Two inductive sensors have to be held over the drive cylinder of a pump, in acid fumes, and set to the right height without a gauge.

Datum: cylinder axis, y up, z rearward from the cylinder casting's front face.
- Seat: flat at y = 47. A rib 14 mm wide rises from it to y = 61 and ends at z = 36. It takes one M3 screw from each side at y 56, z 32.5.
- Flag: a steel strip 10 mm wide on the piston, top at y = 52.6, running between z 39 and the rear end.
- Sensors: 6.5 mm in diameter, 18 mm long, upright at z 41.5 and 71.5, leads upward. Gap to the flag 1 to 1.5 mm.
- Rear cover: at z = 76. A 3 x 10 dowel at x -7, y 62 ties you to it, half in each.

Keep within 30 mm width and y = 80. 300 a year.

PP resists the fumes and does not disturb the sensors. At 300 a year it is milled from a block, 22 mm wide, from y 47 to 72 and z 28 to 76.

A tunnel 14.1 mm wide runs along the bottom up to y = 53.2, so the flag passes with 0.6 mm above it. At the front the same width is cut up to y = 61.7 and slips over the rib, which keeps the housing straight. Two countersunk M3 screws hold it there. The dowel holds the rear end down, where there is no rib.

Each sensor drops into a 6.6 mm hole that narrows to 5 mm at y = 54. It stands on this ledge, 1.4 mm over the flag, so the height needs no setting. The ledge is only 0.8 mm thick, so sensors are pushed down by hand. An M4 set screw from one side locks each.

The part in FreeCAD (millimetres):

```python
"""Sensor housing. Origin on the cylinder axis at the casting's front face, y up, z rearward."""

import FreeCAD as App
import Part
from FreeCAD import Vector

HOUSING_L = 76
PAD_Y = 47
RIB_W, RIB_Y, RIB_Z, RIB_R, RIB_SCREW_Y, RIB_SCREW_Z = 14, 61, 36, 3.5, 56, 32.5
HOOD_W, HOOD_H, HOOD_Z, HOOD_R = 22, 25, 28, 3
TUNNEL_W, TUNNEL_H, RIB_PLAY = RIB_W + 0.1, 6.2, 0.7
HOOD_PIN, HOOD_PIN_D, HOOD_PIN_L = (-7, 62), 3, 10  # the cover holds the housing's rear end down by it
SENSORS_Z = (41.5, 71.5)
SENSOR_HOLE = 6.6
SET_SCREW_Y = 62
SENSOR_Y, LEDGE_BORE = 54, 5  # each sensor stands on a ledge, 1.4 over the flag's tab
CLEAR = {3: 3.4, 4: 4.5, 8: 9}
SUNK = 2.24  # ISO 10642 head, in thread diameters
X, Y, Z = Vector(1, 0, 0), Vector(0, 1, 0), Vector(0, 0, 1)
HOOD_SCREWS = [(Vector(side * HOOD_W / 2, RIB_SCREW_Y, RIB_SCREW_Z), X * -side) for side in (-1, 1)]


def drilled(d, depth, top):
    """A blind hole toward -z, with the drill's point."""
    hole = Part.makeCylinder(d / 2, depth, top, -Z)
    point = Part.makeCone(d / 2, 0, 0.3 * d, top - Z * depth, -Z)
    return hole.fuse(point)


def countersunk(m, depth, start, direction):
    head_r = SUNK * m / 2
    hole = Part.makeCylinder(CLEAR[m] / 2, depth, start, direction)
    return hole.fuse(Part.makeCone(head_r, 0, head_r, start, direction))


hood = Part.makeBox(HOOD_W, HOOD_H, HOUSING_L - HOOD_Z, Vector(-HOOD_W / 2, PAD_Y, HOOD_Z))
rear_edges = [
    e for e in hood.Edges
    if e.CenterOfMass.y > PAD_Y + HOOD_H - 0.01 and e.CenterOfMass.z < HOUSING_L - 0.01
]
hood = hood.makeFillet(HOOD_R, rear_edges)

tunnel = Part.makeBox(TUNNEL_W, 2 * TUNNEL_H, HOUSING_L, Vector(-TUNNEL_W / 2, PAD_Y - TUNNEL_H, HOOD_Z))

rib_top = RIB_Z + RIB_PLAY
rib = Part.makeBox(TUNNEL_W, RIB_Y + RIB_PLAY, 2 * rib_top, Vector(-TUNNEL_W / 2, 0, -rib_top))
rib = rib.makeFillet(RIB_R, [e for e in rib.Edges if e.BoundBox.YLength > 1])

cuts = [tunnel, rib]
for z in SENSORS_Z:
    cuts.append(Part.makeCylinder(LEDGE_BORE / 2, HOOD_H, Vector(0, PAD_Y, z), Y))
    cuts.append(Part.makeCylinder(SENSOR_HOLE / 2, PAD_Y + HOOD_H - SENSOR_Y, Vector(0, SENSOR_Y, z), Y))
cuts.append(drilled(HOOD_PIN_D - 0.05, HOOD_PIN_L / 2, Vector(*HOOD_PIN, HOUSING_L)))
for z in SENSORS_Z:
    cuts.append(Part.makeCylinder(4 / 2, HOOD_W, Vector(0, SET_SCREW_Y, z), X))
for start, direction in HOOD_SCREWS:
    cuts.append(countersunk(3, HOOD_W / 2, start, direction))

for tool in cuts:
    hood = hood.cut(tool)

result = hood.removeSplitter()
Part.show(result)
```
